A touchscreen is to be mounted in the sloping top of a moulded plastic console. Design the mount between the two. Datum: the screen's centre.

- The console has an opening of 198 x 116 mm, and four M6 inserts at x ±110, y ±64 that stand 2 mm proud of its face.
- A foam strip, 6 mm wide and 3 mm thick, runs round the opening and must be squeezed evenly to 2 mm.
- The screen's front flange is 192 x 120 mm. Its back, 166 x 100 mm and 26 mm deep, reaches into the console. It has four M4 threads at x ±88, y ±40, open to the rear.
- The screen weighs 0.5 kg; a user may press with 50 N.
- Rain and splashes from above.
- The screen must come off from outside.
- Yearly need: 150.

A moulded face is never quite flat, and a screen screwed straight to it would twist and leak. A metal plate gives both the screen and the foam a true seat. The user's 50 N is small, but the squeezed foam pushes back harder: some 3760 mm² at roughly 0.03 N/mm² makes about 110 N. A bare 2 mm plate would bow between the inserts and lose most of the squeeze there; the screen's deep case, screwed to it, keeps it straight. So 2 mm aluminium is stiff enough with the screen on, and it doesn't rust.

The plate is 244 x 152 mm, which leaves 8.7 mm of metal outside the M6 holes and covers the foam all round. It stands on the four inserts, so their height sets the squeeze, and not the fitter's arm.

The window is 167 x 101 mm, 0.5 mm clear of the screen's back on each side. The flange lies on the front, and four M4 screws come from behind, where nobody can undo them from outside while the plate is on. Their 4.5 mm holes leave 2.2 mm to the window, enough for this load.

The foam seals only the plate's back. Under a dry flange, rain would creep in and through the 0.5 mm gap or the M4 holes into the console. So before the screen is screwed on, the plate's front gets an unbroken 3 mm bead of neutral-cure silicone, which doesn't attack the aluminium. Its middle runs 3 mm inside the flange's edge, so that it passes outside the M4 holes, 1.25 mm clear of them until the screws squeeze it flat. What comes out at the edge is wiped off, and the bead cures for a day before it meets water. Screen and plate still come off together; to change the screen alone, the fitter then undoes the M4 screws, cuts the bead and lays a new one.

It is laser-cut and powder coated. The edges stay square under the coat, which is a little thin there.

CAD program (FreeCAD, mm):

```python
"""Screen plate."""

import FreeCAD as App
import Part
from FreeCAD import Vector

CLEAR = {3: 3.4, 4: 4.5, 5: 5.5, 6: 6.6, 8: 9}  # clearance holes for metric screws


def corners(x, y):
    return [(x, y), (-x, y), (-x, -y), (x, -y)]


def rounded_box(width, height, radius, thickness, x=0, y=0):
    box = Part.makeBox(width, height, thickness, Vector(x - width / 2, y - height / 2, 0))
    upright = [e for e in box.Edges if e.BoundBox.ZLength > thickness / 2]
    return box.makeFillet(radius, upright)


def holes(diameter, points, thickness):
    return [Part.makeCylinder(diameter / 2, thickness, Vector(x, y, 0)) for x, y in points]


def windows(width, height, radius, points, thickness):
    return [rounded_box(width, height, radius, thickness, x, y) for x, y in points]


SCREEN_PLATE = 2
SCREEN_PLATE_SCREWS = corners(110, 64)
SCREEN_SCREWS = corners(88, 40)  # a bead of silicone under the screen's flange runs outside these

plate = rounded_box(244, 152, 12, SCREEN_PLATE)
plate = plate.cut(
    windows(167, 101, 2, [(0, 0)], SCREEN_PLATE)
    + holes(CLEAR[6], SCREEN_PLATE_SCREWS, SCREEN_PLATE)
    + holes(CLEAR[4], SCREEN_SCREWS, SCREEN_PLATE)
)

result = plate
Part.show(result)
```
